The front of a 600 x 280 mm switch box must open at least 120°, shut without a gasket against a 1 mm wire, and carry a rotary handle that may be forced with 11.25 N·m. The case offers a ledge all round with a lip 19.5 mm high, its outer face 22 mm in from the edge; two hinges, 20 mm wide, sit 201 mm either side of the middle, with their axis 4.5 mm in from one long edge and 16.5 mm above the ledge, and each takes two M3 screws 26 mm apart, 9.5 mm from that edge. From the centre, the handle needs a 50 mm opening 3 mm along, with four 3.9 mm screws on a 55 mm square round it, and a 22 mm lock barrel with 20 mm flats goes 90 mm toward the other long edge; inside, an M8 stud for the earth braid stands 230 mm along the same way and 80 mm toward the hinges; indoor use, 3,000 a year.

Without a gasket, the folded shape has to keep the wire out. The door is a shallow tray of 2 mm DC01, laser-cut, its four edges turned, the corners welded and ground, then powder coated. An M8 x 20 stud for the earth braid is welded on inside before coating, its thread masked, because painted hinges can't be trusted to earth a metal door.

It is 22 mm deep. Three rims rest on the ledge, and the skin's underside comes 0.5 mm above the lip, too close for a 1 mm wire.

The hinge rim is 1.5 mm shorter. At full depth its outer corner would swing on √(16.5² + 4.5²) = 17.1 mm and dig 0.6 mm into the ledge. Shortened, it swings on 15.7 mm and clears both ledge and lip. Notches 20.6 mm wide let the hinges through.

The lock's hole is 22.7 mm with flats 20.3 mm apart, which stop the barrel turning and leave room for the coating. The handle's torque puts 11.25 N·m / (4 x 0.039 m) = 72 N on each of its four screws.

The part in CadQuery (millimetres):

```python
"""Door.

The origin is the middle of the outer face, with z pointing outward: the ledge
is at z = -22, the hinges are at +Y, and the handle sits 3 mm toward +X.
"""

import cadquery as cq

LENGTH = 600
WIDTH = 280
DOOR_T = 2
DOOR_DEPTH = 22
DOOR_SEAM = 0.2
HINGE_X = 201
HINGE_W = 20
PIVOT_IN = 4.5
PIVOT_Y = WIDTH / 2 - PIVOT_IN
LEAF_SCREWS = [(-13, -5), (13, -5)]
LOCK_Y = -90
HANDLE_HOLE = 50
HANDLE_PITCH = 55
DRIVE_X = 3
DOOR_STUD = (230, 80)
PLAY = 0.3

p = (
    cq.Workplane("XY")
    .rect(LENGTH, WIDTH)
    .extrude(-DOOR_DEPTH)
    .edges(">Z")
    .fillet(2 * DOOR_T)
    .faces("<Z")
    .shell(-DOOR_T)
)
p = p.cut(cq.Workplane("XY").rarray(LENGTH, WIDTH, 2, 2).box(10, 10, 10))  # corner reliefs
p = p.cut(
    cq.Workplane("XY")
    .rarray(LENGTH, WIDTH - 2 * DOOR_T - DOOR_SEAM, 2, 2)
    .rect(10, DOOR_SEAM)
    .extrude(-DOOR_DEPTH)
)  # seams and reliefs are welded shut and ground
p = p.cut(
    cq.Workplane("XY", origin=(0, WIDTH / 2, -DOOR_DEPTH))
    .box(LENGTH, 2 * PIVOT_IN, 1.5, centered=(True, True, False))
)  # the hinge edge swings clear of the ledge
p = p.cut(
    cq.Workplane("XY")
    .pushPoints([(-HINGE_X, WIDTH / 2), (HINGE_X, WIDTH / 2)])
    .rect(HINGE_W + 2 * PLAY, 10)
    .extrude(-DOOR_DEPTH)
)

# quarter-turn lock cut-out, 22.5 x 20.1 once coated
lock = cq.Workplane("XY", origin=(0, LOCK_Y, 0)).circle(22.7 / 2).extrude(-DOOR_T)
lock = lock.intersect(
    cq.Workplane("XY", origin=(0, LOCK_Y, 0)).rect(20.3, 20.3).extrude(-DOOR_T)
)
p = p.cut(lock)

handle = cq.Workplane("XY", origin=(DRIVE_X, 0, 0))
p = p.cut(handle.circle(HANDLE_HOLE / 2).extrude(-DOOR_T))
p = p.cut(
    cq.Workplane("XY", origin=(DRIVE_X, 0, 0))
    .rarray(HANDLE_PITCH, HANDLE_PITCH, 2, 2)
    .circle(4.5 / 2)
    .extrude(-DOOR_T)
)
p = p.cut(
    cq.Workplane("XY")
    .pushPoints([(hx + x, PIVOT_Y + y) for hx in (-HINGE_X, HINGE_X) for x, y in LEAF_SCREWS])
    .circle(3.4 / 2)
    .extrude(-DOOR_T)
)

# weld stud M8 x 20 for the earth braid, fitted before coating, its thread masked
p = p.union(cq.Workplane("XY", origin=(*DOOR_STUD, -DOOR_T)).circle(8 / 2).extrude(-20))

result = p
```
